- Couples four lasers and four photodiodes on a board to eight fibres of a 12-fibre ferrule, at 850 nm.
- Datum: x = 0 at the ferrule's polished face, positive away from it; z = 0 on the board.
- Fibres: height 1.65, pitch 0.25, the outer four on each side (y ±0.625 to ±1.375).
- Dies: directly below x 2.2 on the same pitch, tops at z 0.15; bond wires reach z 0.27 and stay within 0.6 of the die's centre line.
- Ferrule: 6.4 wide, with 0.7 holes 4.6 apart; its wider flange starts at x -3.0. It is glued on.
- Hot chips begin at x 4.7 and must stay uncovered. Height available: 4 mm.
- The dies need cover from dust. About 85 C; 200,000 a year.

Light has to turn a right angle, and one moulding can hold the lenses, the mirror and the alignment. I choose clear PPSU, which keeps its shape at 85 C, moulded against polished inserts. At an index of 1.64 total reflection starts at 38 degrees, so a bare 45 degree face at x 2.2 is the mirror and needs no coating.

Lenses of 0.26 radius stand 0.35 above the dies, and lenses of 0.38 radius stand 0.55 from the fibres. The index must be confirmed on moulded samples, since the radii depend on it.

Two pointed pins, 0.698 in diameter and 1.4 long, align the ferrule. Cheeks 2.8 long hold it by its sides, so the glue stays off the polished face and clear of the flange. Below, a room 0.53 deep covers dies and wires, with a 1.1 wall round it for a closed glue line. The block ends at x 4.2, short of the chips. The roof is cored to even the walls.

CAD program (FreeCAD, mm):

```python
"""Lens block. Turns eight beams between the dies and the fibres; x = 0 at the ferrule's seat, z = 0 on the board."""

import math

import FreeCAD as App
import Part
from FreeCAD import Vector

HEIGHT = 8.5
DRAFT = 1
PLAY = 0.1
PORT_Z = 3.6
PORT_DRAFT = 0.5
MT_W = 6.4
PIN_D = 0.698
PIN_PITCH = 4.6
PIN_TIP = 0.2
FIBRES = 12
FIBRE_PITCH = 0.25
BOARD_T = 1
BOARD_BACK = HEIGHT - 2.25
BOARD_FACE = BOARD_BACK - BOARD_T
LENS_L = 4.2
LENS_W = 9.4
LENS_H = 3.2
LENS_WALL = 1.1
LENS_ROOM = 0.53
CHEEK_L = 2.8
AXIS_H, BEAM_X, LENS_PIN_L, LENS_RECESS = BOARD_FACE - PORT_Z, 2.2, 1.4, 0.57
DIE_GAP, DIE_LENS_R, FIBRE_GAP, FIBRE_LENS_R = 0.35, 0.26, 0.55, 0.38  # they image each die on its fibre, at an index of 1.64
LANE_YS = [(k - (FIBRES - 1) / 2) * FIBRE_PITCH for k in (0, 1, 2, 3, 8, 9, 10, 11)]
ARRAY = (0.3, 1.1, 0.15)

facet, row = 0.3, FIBRES * FIBRE_PITCH + 0.4
core_l, core_w = LENS_L - 2 * LENS_WALL, LENS_W - 2 * LENS_WALL


def rectangle(length, width, z):
    """Wire of a rectangle about the middle of the block, at height z."""
    x, dx, dy = LENS_L / 2, length / 2, width / 2
    return Part.makePolygon([
        Vector(x - dx, -dy, z),
        Vector(x + dx, -dy, z),
        Vector(x + dx, dy, z),
        Vector(x - dx, dy, z),
        Vector(x - dx, -dy, z),
    ])


# The wedge narrows along y, so it is stood up on the board
lean = LENS_H * math.tan(math.radians(DRAFT))
lens = Part.makeWedge(
    -CHEEK_L, 0, -LENS_W / 2, -LENS_W / 2 + lean, -CHEEK_L + lean,
    LENS_L, LENS_H, LENS_W / 2, LENS_W / 2 - lean, LENS_L - lean,
).rotated(Vector(0, 0, 0), Vector(1, 0, 0), 90)
room = Part.makeBox(core_l, core_w, LENS_ROOM, Vector(LENS_WALL, -core_w / 2, 0))
lens = lens.cut(room)

# The roof is cored to an even wall; the 45 degree mirror reflects totally
core_floor = AXIS_H + facet
core_h = LENS_H - core_floor
inset = core_h * math.tan(math.radians(3 * DRAFT))
core = Part.makeLoft(
    [
        rectangle(core_l - 2 * inset, core_w - 2 * inset, core_floor),
        rectangle(core_l, core_w, LENS_H),
    ],
    True,
    True,
)
mirror_wire = Part.makePolygon([
    Vector(BEAM_X + x, -row / 2, AXIS_H + z)
    for x, z in [(-facet, facet), (facet, -facet), (2 * facet, facet), (-facet, facet)]
])
mirror = Part.Face(mirror_wire).extrude(Vector(0, row, 0))
lens = lens.cut(core).cut(mirror)

# The ferrule is glued by its sides between two cheeks, away from its polished face
seat = (MT_W + PLAY) / 2
reach = 2 * CHEEK_L
mouth = seat + reach * math.tan(math.radians(PORT_DRAFT))
ferrule_wire = Part.makePolygon([
    Vector(x, y, -2 * LENS_H)
    for x, y in [(0, -seat), (0, seat), (-reach, mouth), (-reach, -mouth), (0, -seat)]
])
ferrule = Part.Face(ferrule_wire).extrude(Vector(0, 0, 4 * LENS_H))
lens = lens.cut(ferrule)

# Pointed guide pins, and the recess of the fibre lenses
shank = LENS_PIN_L - PIN_TIP
for y in (-PIN_PITCH / 2, PIN_PITCH / 2):
    pin = Part.makeCylinder(PIN_D / 2, shank, Vector(0, y, AXIS_H), Vector(-1, 0, 0))
    tip = Part.makeCone(
        PIN_D / 2, PIN_D / 2 - PIN_TIP, PIN_TIP, Vector(-shank, y, AXIS_H), Vector(-1, 0, 0)
    )
    lens = lens.fuse(pin.fuse(tip))
recess = Part.makeBox(LENS_RECESS, row, 2 * facet, Vector(0, -row / 2, AXIS_H - facet))
lens = lens.cut(recess)

fibre_lenses = [
    Part.makeSphere(FIBRE_LENS_R, Vector(FIBRE_GAP + FIBRE_LENS_R, y, AXIS_H)) for y in LANE_YS
]
die_lenses = [
    Part.makeSphere(DIE_LENS_R, Vector(BEAM_X, y, ARRAY[2] + DIE_GAP + DIE_LENS_R)) for y in LANE_YS
]
for ball in fibre_lenses + die_lenses:
    lens = lens.fuse(ball)

result = lens
Part.show(result)
```
